Two ball bearings of 8 mm bore sit 3.4 mm apart on a stainless motor shaft of 7.99 mm diameter, and a nut clamps their inner rings with about 600 N; something has to pass that force from one inner ring to the other. The inner rings are 9.3 mm outside, beyond which fixed shields lie 0.25 mm below the ring faces, and the housing round the gap has a 12 mm bore. A wave washer sets the preload separately before the outer rings are bonded, so small errors of length do no harm. It runs from -20 to 50 °C in damp air, and 3,000 a year are needed, two in each gimbal.

A plain tube, 3.4 mm long, carries the force directly. Because the wave washer takes up errors of length, it can be turned and parted off from bar without grinding or matching. Its ends must still be parallel within 0.01 mm, since the washer can't right an inner ring that the nut clamps askew; a lathe holds that if both ends are faced true to the bore. Stainless 303 cuts well, doesn't rust in damp air, and expands like the shaft, so the tube itself doesn't change the clamping force with temperature. The inner rings do: hardened stainless steel expands less, and from 20 to 50 °C their 7 mm fall about 1.5 µm short of the shaft. The rotor's aluminium hub, 2.1 mm of which is clamped with them, gives back 0.4 µm. Shaft and clamped parts together give some 3.6 µm under 600 N, so about 30% of the force goes. About 420 N is left at 50 °C, and each 10 °C of the motor's own heat takes some 60 N more; even at 90 °C about 180 N is left, still far above the bearings' preload of some 10 N. At -20 °C the force rises to about 840 N.

The bore is 8.05 mm, an easy slide over the shaft that still centres the tube. Both its edges have a 0.2 mm chamfer, which helps it on and keeps burrs off the ring faces.

The outside is 9.8 mm, a wall of about 0.9 mm. It reaches past the inner ring's rim, and the 0.25 mm recess keeps it off the fixed shields. Contact runs from 8.45 to 9.3 mm diameter, about 12 mm², so the 840 N at -20 °C gives some 70 MPa, well below the steel's yield.

The model, in CadQuery:

```python
"""Bearing spacer. Passes the nut's force from one inner ring to the other; the wave washer takes up its tolerance"""

import cadquery as cq

BORE_LEAD_IN = 0.2
SHORT = dict(nose=0, bearing_w=3.5)  # yaw and pitch
BEARING_BORE = 8
HUB_TOP = 0.6
NUT_Z = 11

SPACER_D, SPACER_BORE = 9.8, BEARING_BORE + 0.05


def spacer_length(motor):
    return NUT_Z - HUB_TOP + motor["nose"] - 2 * motor["bearing_w"]


motor = SHORT

spacer = (
    cq.Workplane("XY")
    .circle(SPACER_D / 2)
    .circle(SPACER_BORE / 2)
    .extrude(spacer_length(motor))
    .edges("%CIRCLE")
    .edges(cq.selectors.RadiusNthSelector(0))
    .chamfer(BORE_LEAD_IN)
)

result = spacer
```
